The floor of a small drawer cabinet also carries its four removable legs. Datum: the centre of the floor's underside.

Side walls of solid wood, grain upright, 300 mm deep, stand with inner faces 134 mm either side. Their lower ends are at height 0, and you may enter each by 5 mm. A 6 mm back lies flush with the rear edges, its lower edge at height 5.5.

Each leg meets the underside at 85 mm from the centre in both directions. An M8 bolt there stands up 24 mm. A 6 mm dowel, 20 mm farther out on the diagonal, stands up 12.5 mm and sets the leg's direction. The buyer tightens an 8 mm high nut on a 24 x 2 mm washer, to 2.5 kN. The drawer above comes down to height 27 over the bolts.

One leg may carry 210 N, its foot 32 mm outward of the bolt. 1,000 a year.

The legs decide this panel. With 16 mm of wood, a 2 mm washer and an 8 mm nut, the stack would be 26 mm on a 24 mm bolt. I sink each washer into a seat 25 mm across and 4 mm deep. The nut then ends at 22 mm, fully threaded, and 12 mm of wood stays clamped. The washer presses with 2500 / 389 = 6.4 MPa, which hardwood takes across the grain.

The bolt holes are 9 mm, so legs drop in easily. The dowel holes are 6.5 mm, close enough to point a leg within about 2 degrees.

The material is edge-glued acacia, 278 x 300 mm, grain from wall to wall, so that it swells with the walls. Four 6 mm dowels at each end locate it, and 5 mm enters each wall. A rear rebate 6 mm deep and 11 mm high takes the back, with three screw pilots. The lower front and rear edges are eased to 1.5 mm.

The model, in FreeCAD:

```python
"""Bottom."""

import math

import FreeCAD as App
import Part
from FreeCAD import Vector

WIDTH = 300
DEPTH = 300
T = 16  # panels, and the fronts and backs of the drawers
HOUSING = 5  # depth of the case's rebates and housings
EASE = 1.5  # radius of the outer edges; the others are broken by sanding and drawn sharp
INSIDE = WIDTH - 2 * T
SPAN = INSIDE + 2 * HOUSING  # length of shelf and bottom
WOOD_DOWEL_D = 6  # diameter, and the drill's
SCREW_L = 20
PILOT = 2.1
M8_HOLE = 9
DOWEL_END = 20
DOWEL_Y = [-120, -40, 40, 120]
BACK_T, BACK_LAP = 6, 11  # plywood, and its rebate in shelf and bottom
BACK_SCREW_X = [-105, 0, 105]
LEG_AT = 85
LEG_DOWEL_AT = 20
LEG_DOWEL_HOLE = 6.5
WASHER_SEAT, WASHER_SINK = 25, 4  # diameter and depth


def pilot_depth(through):
    return SCREW_L - through + 0.5


def inner_panel(dowel_y, dowel_z):
    """Edge-glued panel between the sides, grain along x. The face toward the drawers is on z = 0."""
    panel = Part.makeBox(SPAN, DEPTH, T, Vector(-SPAN / 2, -DEPTH / 2, -T))
    rebate = Part.makeBox(  # rebate for the back
        SPAN, BACK_T, BACK_LAP, Vector(-SPAN / 2, DEPTH / 2 - BACK_T, -BACK_LAP)
    )
    pilots = [
        Part.makeCylinder(
            PILOT / 2,
            pilot_depth(BACK_T),
            Vector(x, DEPTH / 2 - BACK_T, -BACK_LAP / 2),
            Vector(0, -1, 0),
        )
        for x in BACK_SCREW_X
    ]
    panel = panel.cut(rebate).cut(pilots)
    for s in (-1, 1):
        dowels = [
            Part.makeCylinder(
                WOOD_DOWEL_D / 2, DOWEL_END, Vector(s * SPAN / 2, y, -dowel_z), Vector(-s, 0, 0)
            )
            for y in dowel_y
        ]
        panel = panel.cut(dowels)
    return panel


leg_radius = math.hypot(LEG_AT, LEG_AT)

bottom = inner_panel(DOWEL_Y, T / 2)
outer_edges = [
    e
    for e in bottom.Edges
    if e.CenterOfMass.z < -T + 0.01 and abs(e.CenterOfMass.y) > DEPTH / 2 - 0.01
]
bottom = bottom.makeFillet(EASE, outer_edges)

holes = []  # for each leg's bolt, washer and dowel
for angle in (45, 135, 225, 315):
    a = math.radians(angle)
    out = Vector(math.cos(a), math.sin(a), 0)
    bolt_at = out * leg_radius
    dowel_at = out * (leg_radius + LEG_DOWEL_AT)
    down = Vector(0, 0, -1)
    holes.append(Part.makeCylinder(M8_HOLE / 2, T, bolt_at, down))
    holes.append(Part.makeCylinder(WASHER_SEAT / 2, WASHER_SINK, bolt_at, down))
    holes.append(Part.makeCylinder(LEG_DOWEL_HOLE / 2, T, dowel_at, down))
bottom = bottom.cut(holes)

result = bottom
Part.show(result)
```
